- Carries the electrics in a treatment chair's steel base and presents the sockets at the rear. 1,200 a year.
- Datum: centre line, and the rear face of a 60 mm wide cross tube. An 80 mm bar is centred 315 behind it. Both undersides are 32 mm above the floor.
- Power supply: centred 125 behind, four M4 screws from below on 150 x 50.
- Relay board: centred 135 behind and 130 to one side, on pressed M3 standoffs at (±80, ±45), (-3, ±45) and (35, -45), counted forward and toward the centre line.
- The rear cover's inner face is 409 behind and leans forward 3°. It needs two 4.8 mm tapping screws, 160 either side, 47 high.
- Sockets, 56 high, on the board's side: mains inlet, body 28 high x 47 wide, 40 off centre, screws 60 apart; round socket, 15 mm, 98 off centre, screws 22.2 apart. Both are held by 2.9 mm tapping screws.
- Mains is present: the part must be earthed.

One sheet can be both floor and socket panel, so I cut it from 1.5 mm DC01 by laser and give it a single bend. Steel can be welded to the frame, and one earth stud then bonds tray and base together.

The floor is 416 mm wide and lies under the bar and the tube. It laps the tube by 25 mm for the weld. At the rear the sheet turns up 46 mm above the frame's underside. The bend goes 3° past square, so the flange lies flat against the leaning cover and the sockets sit square to it.

Every hole is cut in the flat: 4.2 mm for the standoffs, 4.5 mm for the supply's screws, 28.5 x 47.5 mm for the inlet and 15.3 mm for the round socket. Two 3.8 mm holes in the flange take the cover's tapping screws, so the cover needs no bracket at the rear.

The part in CadQuery (millimetres):

```python
"""Control tray. x runs forward, y across from the centre line, z up from the floor; the cross tube's rear face is at x = -210."""

import math
import cadquery as cq

SIDES = (-1, 1)
WALL = 3
CLEAR = {4: 4.5, 5: 5.5, 6: 6.6, 8: 9, 10: 11}
PILOT = 3.8
BASE_Z = 32
COVER_ENDS = (-622, 282)
COVER_Z = 30
COVER_DRAFT = 3
CAP_Z = 47
REAR_CAP_Y = 160
TRAY_Y, TRAY_T, TRAY_BEND, TRAY_FRONT, TRAY_FLANGE, EARTH_AT = 208, 1.5, 2, -185, 46, (-590, 40)
PORT_Z, INLET_Y, INLET, INLET_PITCH, JACK_Y, JACK_D, JACK_PITCH = 56, -40, (28, 47), 60, -98, 15, 22.2  # mains inlet and handset socket
SUPPLY_AT = (-335, 0)
SUPPLY_HOLES = [(sx * 75, sy * 25) for sx in SIDES for sy in SIDES]
RELAY_AT = (-345, -130)
RELAY_HOLES = [(-80, -45), (-3, -45), (35, -45), (80, -45), (80, 45), (-3, 45), (-80, 45)]


def skirt(z):
    """How far the inside of the base cover lies within its rim at height z."""
    return WALL + (z - COVER_Z) * math.tan(math.radians(COVER_DRAFT))


TRAY_PATH = [(TRAY_FRONT, BASE_Z - TRAY_T / 2), *((COVER_ENDS[0] + skirt(z) + TRAY_T / 2, z) for z in (BASE_Z - TRAY_T / 2, BASE_Z + TRAY_FLANGE))]
STANDOFFS = [(RELAY_AT[0] + x, RELAY_AT[1] + y) for x, y in RELAY_HOLES]
SUPPLY_SCREWS = [(SUPPLY_AT[0] + x, SUPPLY_AT[1] + y) for x, y in SUPPLY_HOLES]
TRAY_HOLES = [*((x, y, 4.2) for x, y in STANDOFFS), *((x, y, CLEAR[4]) for x, y in SUPPLY_SCREWS), (*EARTH_AT, 4)]
PORT_SCREW_Y = [y + s * pitch / 2 for y, pitch in ((INLET_Y, INLET_PITCH), (JACK_Y, JACK_PITCH)) for s in SIDES]
FLANGE_HOLES = [(JACK_Y, PORT_Z, JACK_D + 0.3), *((y, PORT_Z, 2.3) for y in PORT_SCREW_Y), *((s * REAR_CAP_Y, CAP_Z, PILOT) for s in SIDES)]
INLET_HOLE = [size + 0.5 for size in INLET]

LEAN_SIN = math.sin(math.radians(COVER_DRAFT))
LEAN_COS = math.cos(math.radians(COVER_DRAFT))


def on_flange(y, z):
    """A workplane on the tray's flange, with its normal pointing into the base."""
    return cq.Workplane(
        cq.Plane(
            origin=(COVER_ENDS[0] + skirt(z), y, z),
            xDir=(-LEAN_SIN, 0, -LEAN_COS),
            normal=(LEAN_COS, 0, -LEAN_SIN),
        )
    )


def face_points(side):
    """The corners of the sheet's upper (1) or lower (-1) face, seen from the side."""
    (x0, z0), (x1, z1), (x2, z2) = TRAY_PATH
    d = side * TRAY_T / 2
    return [
        (x0, z0 + d),
        (x1 + d * (1 + LEAN_SIN) / LEAN_COS, z1 + d),
        (x2 + d * LEAN_COS, z2 - d * LEAN_SIN),
    ]


upper, lower = face_points(1), face_points(-1)
tray = cq.Workplane("XZ").polyline(upper + lower[::-1]).close().extrude(TRAY_Y, both=True)

# the bend, inside and outside
for (x, z), radius in ((upper[1], TRAY_BEND), (lower[1], TRAY_BEND + TRAY_T)):
    tray = tray.edges(cq.selectors.NearestToPointSelector((x, 0, z))).fillet(radius)

for x, y, d in TRAY_HOLES:
    tray = tray.cut(cq.Workplane("XY", origin=(x, y, BASE_Z)).circle(d / 2).extrude(2 * TRAY_T, both=True))
for y, z, d in FLANGE_HOLES:
    tray = tray.cut(on_flange(y, z).circle(d / 2).extrude(2 * TRAY_T, both=True))

inlet = cq.Sketch().rect(*INLET_HOLE).vertices().fillet(1).reset()
tray = tray.cut(on_flange(INLET_Y, PORT_Z).placeSketch(inlet).extrude(2 * TRAY_T, both=True))

result = tray
```
